- This part closes the top of a filtered-air chamber in an air shower's side cabinet. The booth's switchgear stands on it.
- Datum: inner face of the passage wall, middle of the cabinet's length.
- The outer wall's face is at 303.5. Both walls are 1.5 mm stainless and weldable.
- The chamber's end partitions and an inner air duct rise to the deck's underside; the partitions' flanges end 445 either way from the middle.
- The switchgear plate has a flat foot, 860 long, from 147.5 to 184 off the datum wall. It is held by three M5 threads at 162.5, at the middle and 320 either way.
- An M5 earth point is needed at 102.5, 400 toward the main switch.
- Loads: about 6 kg of switchgear from above, 700 Pa from below.
- Filtered air touches the underside.
- The cabinet is open at the top until the roof goes on.
- 300 a year.

The underside must be clean, flat and tight, and the top must hold studs. I fold a shallow tray from 1.5 mm 304, with its 18 high walls turned up. The walls can then be welded from the open top, and the chamber sees a smooth face.

The tray is 303.5 wide, to touch both walls. At 900 long, less an outside bend radius of 4.5 at each end, it is flat to 445.5 either way, so it just covers the partitions' ends. Silicone fills the grooves that its bends leave along both walls.

Pressure bends it across the width: 0.0007 x 303.5² / 8 = 8 N mm per mm, or about 22 MPa. It needs no rib.

Four 5 mm holes take self-clinching M5 studs, three for the switchgear plate and one for earth. They must be the hardened kind for stainless sheet, as ordinary ones are too soft to clinch in 304. A pressed-in stud fills its hole, and nobody has to hold a nut inside the chamber.

The part in OpenSCAD (millimetres):

```openscad
// Left top deck. Its underside lies on z = 0, and x = 0 is the middle of the cabinet's width:
// the datum, the passage wall's inner face, is at x = -142.5. The main switch lies toward -y.

$fn = 96;

CAB_W = 325;
T = 1.5;  // sheet
BEND_R = 3;  // inside bend radius
SEAM = 0.2;  // fit-up gap of welded corners
SIDE = CAB_W / 2;
PANEL_X = -SIDE + 15;
GASKET_SET = 2;
WALL_X = PANEL_X + T + GASKET_SET;
ROOM_W = SIDE - WALL_X - 2 * T;
ROOM_X = (SIDE + WALL_X) / 2;
DECK_L = 900;
DECK_H = 18;
GEAR_X = 40;
GEAR_STUDS = [for (y = [-320, 0, 320]) [GEAR_X - 20, y]];
EARTH_AT = [-40, -400];
eps = 0.01;

// A trough outline with rounded bottom corners, standing on y = 0.
module trough(width, height, r) {
    hull() {
        for (s = [-1, 1])
            translate([s * (width / 2 - r), r]) circle(r);
        translate([-width / 2, r]) square([width, height - r]);
    }
}

// The section of a bent sheet.
module folded(width, height) {
    difference() {
        trough(width, height, BEND_R + T);
        translate([0, T]) trough(width - 2 * T, height - T + eps, BEND_R);
    }
}

// A folded pan with closed corners, its floor on z = 0.
module pan(width, depth, height) {
    bend = BEND_R + T;
    wall_h = height - bend;

    rotate([90, 0, 90])
        linear_extrude(width - 2 * bend, center = true) folded(depth, height);
    rotate([90, 0, 0])
        linear_extrude(depth - 2 * bend, center = true) folded(width, height);

    for (s = [-1, 1]) {
        translate([s * (width - T) / 2, 0, bend + wall_h / 2])
            cube([T, depth - 2 * (T + SEAM), wall_h], center = true);
        translate([0, s * (depth - T) / 2, bend + wall_h / 2])
            cube([width, T, wall_h], center = true);
    }
}

holes = [each GEAR_STUDS, EARTH_AT];
d = 5;

difference() {
    translate([ROOM_X, 0, 0]) pan(ROOM_W, DECK_L, DECK_H);
    for (p = holes)
        translate([p.x, p.y, -eps]) cylinder(d = d, h = T + 2 * eps);
}
```
